The legs of our toy dog are stiff, but they should look jointed. We want a black trim piece that passes for a bolt head at each elbow and knee.

It sits on a flat, round, white ABS seat of 19 mm diameter. The seat has two holes of 2.35 mm, right through its 1.6 mm wall, at 5.5 mm on either side of its centre. They set which way the piece is turned, and this differs between fore and hind legs.

Children will pick at it with their nails, and it must stay on at a pull of 70 N. It also gets knocked on floors and furniture. One shape should serve all four legs: 400,000 a year.

A disc with a slot reads as a bolt at a glance. The slot, 9.5 x 2.2 mm, goes right through, so the white seat shows at its bottom and no paint is needed.

The disc is 18 mm across on the 19 mm seat, which leaves a 0.5 mm step all round. It is only 1.5 mm thick and its top edge is rounded 0.5 mm, so nails and furniture find little to catch.

Two pegs of 2.3 mm, 2.8 mm long with chamfered tips, drop into the holes and set the angle. They only locate; glue holds the piece. Its back has about 225 mm² of contact, so 70 N asks 0.3 MPa of the bond.

I mould it in black ABS, which bonds well to the ABS seat. The mould parts at the disc's back, and the rim has 1.5 degrees of draft.

The model, in build123d:

```python
"""Joint cap."""

import math
from build123d import *

DRAFT = 1.5
CAP_D = 18
CAP_T = 1.5
CAP_SLOT = (9.5, 2.2)
CAP_PEG = 2.4
CAP_PEG_Y = 5.5


def slope(angle):
    return math.tan(math.radians(angle))


def rod(d, z0, z1, at=(0, 0), draft=0.0):
    """A round post or hole along z, d across at z0; with draft it widens toward z1."""
    base, high = Plane((*at, z0), x_dir=(0.6, 0.8, 0), z_dir=(0, 0, z1 - z0)), abs(z1 - z0)
    return Solid.make_cone(d / 2, d / 2 + high * slope(draft), high, base) if draft else Solid.make_cylinder(d / 2, high, base)


with BuildPart() as cap:
    add(rod(CAP_D, 0, CAP_T, draft=-DRAFT))
    fillet(cap.edges().group_by(Axis.Z)[-1], 0.5)
    with BuildSketch():
        RectangleRounded(*CAP_SLOT, 0.6)
    extrude(amount=CAP_T, mode=Mode.SUBTRACT)
    add([rod(CAP_PEG - 0.1, 0, -2.8, (0, y)) for y in (-CAP_PEG_Y, CAP_PEG_Y)])
    chamfer(cap.edges().group_by(Axis.Z)[0], 0.3)

result = cap.part
```
